The pilot plugs in a fresh battery every few minutes, one-handed. This part fixes the quadcopter's half of the XT30 plug to the body. Axes in mm: x left and y rearward from the body's centre, z up from the ground.

The plug's housing is 10.2 x 5.2 and 10.5 long, keyed by two rounded corners. Its mating face looks forward, centred at (-23, -18, 32.5), with the long side upright. Two 2.8 mm leads, 5 apart, leave its rear.

Support comes from a hexagon post at (-17, -23.5), 3.5 across corners, free between collars at z = 19 and z = 38.5, and slipped over from above. The roof's underside is at z = 42.5; it is 2 thick and can take a hole at (-12.5, -16.5). Allow 30 N of push and pull on the plug. Fingers need the outer side free. 500 a year.

The push runs 6 mm beside the post, so it tries to turn the holder: 30 x 6 = 180 N mm. A sleeve on a slim post can't resist that by itself. I add a 2.5 mm peg into the roof, 8.3 mm from the post, which takes 180 / 8.3 = 22 N, or about 4.5 MPa in shear.

The wing that carries the peg needs a deep root. Let only 1 mm into the web beside the pocket, it would stand on a foot of about 2.2 x 3 mm, with the 22 N acting 4.2 mm above that. The force's parts, 18 N sideways and 12 N lengthwise, would bend the foot with 76 and 50 N mm, together some 47 MPa. Printed PA12 breaks at about 48 MPa, so such a foot wouldn't last. The wing therefore reaches down to z = 32.3; joined to the web over 6 mm of height, it sees about 11 MPa.

The pocket lies across the upright sleeve and peg, and at this volume printing in PA12 powder beats a mould with slides.

The sleeve has a 3.8 mm bore and fills the post's free length, less 0.2 mm, so that the collars can hold it up and down. The wing's top stays 0.4 mm under the roof, at z = 42.1: flush with the roof, it would touch before the sleeve meets the upper collar, and a print slightly too tall would lift the roof. The peg bridges this gap. Its 22 N, taken at half the roof's thickness, acts 1.4 mm above its root and bends it with 31 N mm, or about 20 MPa. A web ties the sleeve to the pocket. The pocket follows the plug's keyed outline with 0.1 mm of play, room for glue against the pull. Its 0.9 mm floor takes the push; a slot 3.4 mm wide lets the leads through and leaves a 0.9 mm ledge along both sides. The outer wall is also only 0.9 mm, so fingers get close to the plug.

The model, in build123d:

```python
"""Plug holder. Holds the craft's half of the XT30: a sleeve between the front right standoff's collars, a peg in the top plate, and a pocket whose floor takes the push"""

from build123d import *

FOOT_H, ARM_T, PLATE_T = 5, 4, 2
BOTTOM_T = 1.5
BAY_H = 32  # between bottom and top plate
ARM_Z = FOOT_H  # underside of the arms
MOTOR_Z = ARM_Z + ARM_T  # top of the arms, underside of the bottom plate
DECK_Z = MOTOR_Z + BOTTOM_T
ROOF_Z = DECK_Z + BAY_H
STANDOFF_AT = (17, 23.5)
COLLAR_BORE = 3.6
LOWER_COLLAR_H = 8.5
UPPER_COLLAR_H = 4
LEAD_IN = 0.2
XT30_AT, XT30_PITCH, XT30_HALF = (-23, -18, 32.5), 5, 10.5  # outside the right standoffs, where fingers grip it
XT30_W, XT30_T = 10.2, 5.2  # XT30 housing
HOLDER_WALL, HOLDER_PLAY, PEG_AT, PEG_D = 0.9, 0.1, (-12.5, -16.5), 2.5  # the XT30's holder
WING_GAP, WING_ROOT = 0.4, 6  # the peg's wing: clear of the roof, and joined to the web over this height
LEAD_D = 2.8
UP = (Align.CENTER, Align.CENTER, Align.MIN)


def outline(corners):
    """A flat face through corners (x, y, radius)."""
    with BuildSketch() as sketch:
        Polygon(*[c[:2] for c in corners], align=None)
        for x, y, radius in corners:
            if radius:
                fillet(sketch.vertices().sort_by_distance((x, y, 0))[0], radius)
    return sketch.sketch


def xt30_section():
    """The flat side, +x, is plus."""
    w, t = XT30_W / 2, XT30_T / 2
    return outline([(w, -t, 0.4), (w, t, 0.4), (-w, t, 2), (-w, -t, 2)])


x, y, z = XT30_AT
post = Vector(-STANDOFF_AT[0], -STANDOFF_AT[1])
low, high = DECK_Z + LOWER_COLLAR_H, ROOF_Z - UPPER_COLLAR_H - 2 * HOLDER_PLAY
side, bore = x + XT30_T / 2 + HOLDER_PLAY, COLLAR_BORE / 2 + HOLDER_PLAY
with BuildPart() as holder:
    with BuildSketch(Plane.XZ.offset(-y)):
        with Locations((x, z)):
            RectangleRounded(XT30_T + 2 * (HOLDER_PLAY + HOLDER_WALL), XT30_W + 2 * (HOLDER_PLAY + HOLDER_WALL), HOLDER_WALL)
    extrude(amount=-XT30_HALF - HOLDER_WALL)
    with Locations((post.X, post.Y, low)):
        Cylinder(bore + HOLDER_WALL, high - low, align=UP)
    with BuildSketch(Plane.XY.offset(high)):  # web
        Polygon((side + 0.6, post.Y), (post.X, post.Y), (post.X, y), (side + 0.6, y + XT30_HALF / 2), align=None)
    extrude(amount=-XT30_W + 2)
    with BuildSketch(Plane.XY.offset(ROOF_Z - WING_GAP)):  # wing
        SlotCenterPoint(((side + 2 + PEG_AT[0]) / 2, PEG_AT[1]), PEG_AT, PEG_D + 1)
    extrude(amount=high - WING_ROOT - ROOF_Z + WING_GAP)
    with Locations((*PEG_AT, ROOF_Z - WING_GAP)):
        Cone(PEG_D / 2, PEG_D / 2 - LEAD_IN, WING_GAP + PLATE_T - LEAD_IN, align=UP)
    with Locations((post.X, post.Y, high)):
        Hole(bore)
    with BuildSketch(Plane.XZ.offset(-y)):
        with Locations((x, z)):
            add(offset(xt30_section(), HOLDER_PLAY, mode=Mode.PRIVATE), rotation=-90)
    extrude(amount=-XT30_HALF, mode=Mode.SUBTRACT)
    with BuildSketch(Plane.XZ.offset(-y)):  # the leads pass the floor
        with Locations((x, z)):
            SlotCenterToCenter(XT30_PITCH, LEAD_D + 0.6, rotation=90)
    extrude(amount=-XT30_HALF - HOLDER_WALL, mode=Mode.SUBTRACT)

result = holder.part
```
